An infrared receiver must look down a sighting tube and see light from nowhere else. Please design what joins them. One a year, indoors.

Datum: the tube's back end, on its axis. The tube is 11 mm outside, 10 mm inside. The receiver's body is 6 mm wide, 7 high and 4 deep; its lens lies on the axis and stands 1.6 mm proud of the body, whose middle is 0.5 mm above. Three legs, 2.54 mm apart, leave its top and bend straight back 5.3 mm above the axis, into a circuit board 12 x 14 mm that closes the back.

The assembly swings on a servo. Three 1.1 mm wires hang from the board's lower edge and must be held 13 mm below the axis, so that their plug feels no pull. A servo arm lies 6.7 mm below the axis and ends 2 mm behind the datum. A support under the tube ends 5 mm ahead of it.

Stray light is the enemy, so the part is opaque black resin, printed with its mouth upward.

A sleeve 4.5 mm long slips over the tube, with an 11.2 mm bore for glue. Its 1 mm wall makes it 13.2 mm across, which passes the servo arm by just 0.1 mm; a thicker wall would rub. The tube stops on a shoulder.

Behind that is a block 4.2 mm deep with a 6.4 x 7.4 mm pocket. The receiver's 4 mm body sits in it just short of the tube, with the lens 1.4 mm inside the tube, and the board shuts the back. A recess above, 2 mm deep, gives the bent legs room.

A bare glass-epoxy board lets infrared through, so the receiver would see a light behind it. The board's designer is therefore asked for copper over its front, to within 0.5 mm of the edges, cleared only to 1.5 mm across round the legs, which are soldered on its back. Light also spreads sideways inside the board, so epoxy coloured with carbon black covers those gaps on the front, and glues the board to the block. It touches the legs, so it must be an insulating grade.

A tail, 4 mm wide and 1.9 mm thick, reaches 15.5 mm below the axis, for tying the wires on at 13 mm. A wider foot stops the tie slipping off. The tail starts 2.3 mm behind the tube's end, so it passes behind the servo arm.

CAD program (FreeCAD, mm):

```python
"""Tube cap. Origin: the tube's back end. The receiver lies in its pocket behind the tube, and the board shuts that. The lead is tied to its tail."""

import FreeCAD as App
import Part
from FreeCAD import Vector

GLUE = 0.1
BOARD_R = 2
TUBE_D = 11
CAP_D, CAP_SLEEVE, CAP_END, CAP_PLAY, CAP_LEG_ROOM = 13.2, 4.5, 4.2, 0.2, 2
CAP_TAIL_W = 4
CAP_TAIL_T = 1.9
CAP_TAIL_L = 15.5
RECEIVER_W = 12
TSOP_BODY = (6, 7, 4)
TSOP_UP = 0.5
RECEIVER_LEG_UP = 5.3
TIE_T = 1

wide, high = (size + 2 * CAP_PLAY for size in TSOP_BODY[:2])
back = -CAP_END
depth = CAP_D - 2 * GLUE
bore_r = TUBE_D / 2 + GLUE

cap = Part.makeBox(RECEIVER_W, depth, CAP_END, Vector(-RECEIVER_W / 2, -depth / 2, back))
cap = cap.makeFillet(BOARD_R, [e for e in cap.Edges if e.BoundBox.ZLength > CAP_END / 2])
cap = cap.fuse(Part.makeCylinder(CAP_D / 2, CAP_SLEEVE + 1, Vector(0, 0, -1)))
cap = cap.cut(Part.makeCylinder(bore_r, CAP_SLEEVE)).removeSplitter()
mouth = [
    e for e in cap.Edges
    if isinstance(e.Curve, Part.Circle)
    and abs(e.Curve.Radius - bore_r) < 1e-4
    and abs(e.CenterOfMass.z - CAP_SLEEVE) < 1e-4
]
cap = cap.makeChamfer(0.3, mouth)

tail = Part.makeBox(CAP_TAIL_W, CAP_TAIL_L, CAP_TAIL_T, Vector(-CAP_TAIL_W / 2, -CAP_TAIL_L, back))
# the tie can't slip off
bar_w = CAP_TAIL_W + 2 * TIE_T
bar = Part.makeBox(bar_w, TIE_T, CAP_TAIL_T, Vector(-bar_w / 2, -CAP_TAIL_L, back))
cap = cap.multiFuse([tail, bar]).removeSplitter()

pocket = Part.makeBox(wide, high, CAP_END, Vector(-wide / 2, TSOP_UP - high / 2, back))
leg_room = Part.makeBox(
    wide, RECEIVER_LEG_UP - TSOP_UP + 2 * CAP_PLAY, CAP_LEG_ROOM, Vector(-wide / 2, TSOP_UP, back)
)
cap = cap.cut(pocket).cut(leg_room).removeSplitter()

result = cap
Part.show(result)
```
